Something has to keep the connecting rod on the crank pin of a small Stirling engine. The owner must be able to take it off and put it back with bare fingers, to clean the piston.

The pin is plain steel, 1.5 mm across, and stands 4 mm out of a flat pad. Measure from that pad. The rod's wound eye, 2.15 mm wide with a 1.6 mm hole, runs next to the pad and needs the first 2.45 mm free. The pin has no groove or thread at this end, and there is open space in front of it.

The rod pushes sideways with next to nothing, but the part goes round with the crank at up to 400 rpm. It must not scratch or grip the eye. It works at room temperature, near a trace of grease. 20,000 a year, at a price of next to nothing.

A plain pin with no groove can hold only something that grips it all round. A short piece of silicone tube does that. Its 1.2 mm bore stretches by 25% over the 1.5 mm pin, and it pulls off with the fingers without marking anything.

It is 2.4 mm outside before it stretches, so it covers the eye's 1.6 mm hole with a shoulder of at least 0.4 mm all round. The eye can't slip over it.

After the eye's 2.45 mm, 1.55 mm of pin is left. The keeper is 1.5 mm long and uses nearly all of it for grip. It is pushed on until its end is level with the pin's, which sets the eye's side play without a gauge.

Silicone is soft against the wire, and the grease does it no harm. The part is cut from stock tube, so it needs no mould.

The part in OpenSCAD (millimetres):

```openscad
// Rod keeper. z = 0 is its end next to the eye, about 2.5 mm out from the pad.

$fn = 96;

keeper_d = 2.4;
keeper_bore = 1.2;  // its bore is drawn free; it stretches over the crank pin
keeper_l = 1.5;

eps = 0.01;

difference() {
    cylinder(d = keeper_d, h = keeper_l);
    translate([0, 0, -eps])
        cylinder(d = keeper_bore, h = keeper_l + 2 * eps);
}
```
